Two people carry a 54 kg robot by a grab handle on each side. The handle stands out horizontally from an upright cover.

- Its two legs are centred 352 mm apart and end on flanges that stand 2 mm off the cover.
- Plugs made to suit the handle reach 14 mm into each leg and must never come loose; the screws come from inside the cover.
- A gloved hand must fit between bar and cover. The moving track's top lies 44 mm below the handle's centre line.
- Design load: 400 N upward at the middle, which is half the weight with a factor of 1.5.
- It gets hot, wet and knocked about, and bare paint would wear off.
- 120 handles are required yearly.

Tube suits a wide handle that must be light and accept welded plugs. I choose 304 stainless, 18 mm across with a 2 mm wall, because it needs no paint under the hand. It is bent in one piece.

The bar's centre stands 43 mm from the leg ends, or 45 mm from the cover. That leaves a 36 mm hand gap, to be tried with fire gloves, and 35 mm above the track. Gloved fingers about 25 mm thick under the bar come within 10 mm of the track, which could catch them if it moved. So the robot's stop button, which cuts the drives and lets their brakes close, must be pressed before anyone takes hold, and a label beside each handle must say so. I ask the cover's designer for these two labels: stainless plates of 60 × 25 mm, engraved "PRESS STOP BEFORE LIFTING", because paint would wear off. Each is riveted on top of the cover, level with the handle's middle and centred 16 mm in from the cover's side, where the carrier looks down on it.

If the legs give the bar no help against bending, 400 N at mid-span makes 400 × 352 / 4 = 35 N m. The tube's section modulus is 363 mm³, so the stress is 97 MPa, about half the proof strength.

The bends have a 27 mm centre-line radius. This leaves 16 mm of straight leg, so the 14 mm plugs end before the curve.

CAD program (build123d, mm):

```python
"""Handle; z points away from the cover, and the legs end on z = 0, which lies 2 mm off it."""

from build123d import *

HANDLE_D = 18
HANDLE_SPAN = 352
HANDLE_OUT = 45
HANDLE_R = 27
HANDLE_WALL = 2
PLUG_FLANGE = 2

half, out = HANDLE_SPAN / 2, HANDLE_OUT - PLUG_FLANGE
with BuildPart() as handle:
    with BuildLine():
        FilletPolyline((-half, 0, 0), (-half, 0, out), (half, 0, out), (half, 0, 0), radius=HANDLE_R)
    with BuildSketch():
        with Locations((-half, 0)):
            Circle(HANDLE_D / 2)
            Circle(HANDLE_D / 2 - HANDLE_WALL, mode=Mode.SUBTRACT)
    sweep()

result = handle.part
```
